- Links the front and rear cranks on one side of a mower's deck lift, so that both turn alike and the deck stays level.
- Crank eyes: 382 mm apart, centre to centre, the same as the cranks' pivots.
- Each eye runs on a sleeve in a bronze bush: 18 mm outside, pressed in, with a 6 mm barrel and a 24 mm flange.
- Pull: up to 2.2 kN, when a 3 g jolt lands on the rear crank.
- Motion: it swings with the cranks and stays level.
- Exposed to rain, clippings and stones.
- 600 a year, one for each side.

A straight pull between two eyes needs only a flat bar. I laser it from 6 mm S355, the length of the bush barrels. It is 30 mm wide, which leaves 6 mm of steel on each side of an 18 mm bush. The weakest section is (30 − 18) × 6 = 72 mm², so 2.2 kN gives 31 MPa.

The distance between the eyes matters more than strength: any error tilts the deck. So the laser leaves pilot holes, and both seats are reamed at 382 mm. They stay masked while the bar is painted, which keeps the press fit true.

The bar runs on 35 mm past the front eye to the centre of its rounded end, and has four 9 mm holes along it.

CAD program (OpenSCAD, mm):

```openscad
// Tie bar.

$fn = 96;

PIVOTS_Y = [-282, 100];
CRANK_T = 6;
LINK_BUSH_D = 18;
TIE_WIDTH = 30;
TIE_NOSE = -35;
TIE_HOLES = [-35, 102, 207, 307];
CLEAR_8 = 9;

TIE_LENGTH = PIVOTS_Y[1] - PIVOTS_Y[0];

module bar() {
    linear_extrude(CRANK_T)
        difference() {
            hull()
                for (x = [TIE_NOSE, TIE_LENGTH])
                    translate([x, 0]) circle(d = TIE_WIDTH);
            for (x = [0, TIE_LENGTH])
                translate([x, 0]) circle(d = LINK_BUSH_D);
            for (x = TIE_HOLES)
                translate([x, 0]) circle(d = CLEAR_8);
        }
}

bar();
```
